Design the part that keeps six lock balls pushed outward, onto a 13 mm circle, while an air socket stands empty. Measured from the socket's nose, the balls are centred at 4.6 mm; the housing bore is 13.2 mm up to 7.7 mm, then 16 mm with a 0.5 mm corner radius. An entering plug, with an 11 mm nose and a 13 mm shank, passes its nose through the part and pushes it back with its shoulder by 5.6 mm, or up to 1 mm more with a long plug. A spring, 13.3 mm inside and 15.1 mm outside, returns it with 10 to 14 N. Its rear stop is a flat ring, 11.6 to 12.4 mm across, at 15.3 mm. A hand can press it on that stop with 200 N. A sleeve's 45° ramp presses the balls inward on the part, with 15 N along the axis from its spring and up to 200 N more from a hand. The air carries oil and water; 50,000 a year.

The ring must be as wide as the plug, so that the balls pass from one to the other without a step. That fixes 13 mm outside, and an 11.2 mm bore lets the plug's nose through. The wall is only 0.9 mm, but it is enough. Along the axis, 200 N over the rear stop's 15 mm² is 13 MPa. Inward, the sleeve's 215 N becomes 36 N at each of the six balls on the 45° ramp, friction aside. As a ring under six equal loads, the wall then bends with 0.089 × 36 N × 6.05 mm = 19 N mm. If only 2 mm of its length carries this, that is 72 MPa, and with 17 MPa of hoop compression about 90 MPa. Half-hard brass bar yields at 170 MPa or more.

I turn it from brass bar, which resists condensate and slides well on steel. The ring is 4.6 mm long and starts at 3.9 mm, so the balls rest behind its front edge. A rear flange, 15.7 mm across and 0.8 mm thick, stops on the bore step and takes the spring. Its front corner is chamfered 0.35 mm to clear the step's radius.

A 0.5 mm chamfer in the bore receives the plug's shoulder. From rest to the rear stop the ring has 6.8 mm of travel, 1.2 mm more than a normal plug uses.

The part in CadQuery (millimetres):

```python
"""Support ring, drawn along z from its front face, which rests 3.9 mm behind the socket's nose."""

import cadquery as cq

PLAY, LOOSE, EDGE = 0.1, 0.3, 0.2  # running fit, free fit, broken edge
PLUG_D, PLUG_NOSE_D = 13, 11  # Japanese-pattern size 20 plug with a 7.5 bore
FRONT_BORE = 16
FRONT_STEP = 7.7
FRONT_FILLET = 0.5
RING_AT, RING_FLANGE_L, RING_CONE = 3.9, 0.8, 0.5
RING_D, RING_BORE = PLUG_D, PLUG_NOSE_D + 2 * PLAY  # the balls pass from a leaving plug onto the ring without a step
RING_L = FRONT_STEP - RING_AT + RING_FLANGE_L


def half_section(*corners):
    """Sketches the outline of a turned piece from (diameter, z) corners."""
    return cq.Workplane("XZ").polyline([(d / 2, z) for d, z in corners]).close()


flange_d, shoulder = FRONT_BORE - LOOSE, RING_L - RING_FLANGE_L
inner_rim, outer_rim = cq.selectors.RadiusNthSelector(0), cq.selectors.RadiusNthSelector(-1)
ring = (
    half_section((RING_BORE, 0), (RING_D, 0), (RING_D, shoulder), (flange_d, shoulder),
                 (flange_d, RING_L), (RING_BORE, RING_L))
    .revolve(360, (0, 0), (0, 1))
)
ring = ring.faces("<Z").edges(inner_rim).chamfer(RING_CONE)  # takes the plug's shoulder
ring = ring.faces("<Z").edges(outer_rim).chamfer(EDGE / 2)
ring = ring.edges(outer_rim).edges("<Z").chamfer(FRONT_FILLET - LOOSE / 2)

result = ring
```
